The turning part of a rotary table is held down by a nut on the lower end of its central journal.

- Thread M50 × 1.5, 14 mm long.
- Above the nut lies a bronze thrust ring, 76 mm in outside diameter.
- It works in a round recess, 84 mm across and open at the bottom. From the thrust ring to the machine's surface there are 22 mm.
- It must set the table's end play to about 0.02 mm, then stay put without marking the journal's thread.
- It is adjusted from below with a pin spanner, and again as the bearing wears.
- Pull up to 1 kN, when the table stands upright with 1,250 N of work on it.

End play of 0.02 mm is only 4.8 degrees of turn on a 1.5 mm pitch, so the nut must lock exactly where it is set. A second jam nut would take up height and could shift the setting.

Instead, a 1.5 mm slit runs part way through the ring, 4.5 mm from its lower face. An M5 screw passes through a clearance hole in the thin lip and threads into the thicker part above. Tightening it bends the lip and grips the journal's thread.

The nut is turned from C45, 76 mm in diameter to match the thrust ring and 14 mm high. That leaves 8 mm below it for the screw's head. Two 5 mm holes take the pin spanner. They lie on the same 63 mm circle as the screw, but clear of the slit.

The model, in CadQuery:

```python
"""Table nut. Sets the table's end play; a screw across the slit locks it on the thread."""

import cadquery as cq

CLEARANCE = {4: 4.5, 5: 5.5, 6: 6.6, 8: 9, 12: 12.5}
EDGE = 0.5
TABLE_NUT_M = 50
TABLE_NUT_D = 76
TABLE_NUT_H = 14
TABLE_NUT_PCD = 63
SLIT_X, SLIT_Z, SLIT_W, SPANNER_HOLE = 5, 4.5, 1.5, 5


def drill(d, depth, at, way):
    """A hole's cutter, from a point along a direction."""
    return cq.Workplane(cq.Plane(origin=at, normal=way)).circle(d / 2).extrude(depth)


nut = (
    cq.Workplane("XY")
    .circle(TABLE_NUT_D / 2)
    .extrude(TABLE_NUT_H)
    .edges("%CIRCLE")
    .chamfer(EDGE)
    .faces(">Z")
    .workplane(origin=(0, 0, TABLE_NUT_H))
    .hole(TABLE_NUT_M)
)
slit = cq.Workplane("XY").box(TABLE_NUT_D, TABLE_NUT_D, SLIT_W, centered=(False, True, False))
nut = nut.cut(slit.translate((SLIT_X, 0, SLIT_Z)))
nut = (
    nut.faces(">Z")
    .workplane(origin=(0, 0, TABLE_NUT_H))
    .polarArray(TABLE_NUT_PCD / 2, 90, 360, 2)
    .hole(SPANNER_HOLE)
)
nut = nut.cut(drill(5, TABLE_NUT_H, (TABLE_NUT_PCD / 2, 0, 0), (0, 0, 1)))
nut = nut.cut(drill(CLEARANCE[5], SLIT_Z, (TABLE_NUT_PCD / 2, 0, 0), (0, 0, 1)))

result = nut
```
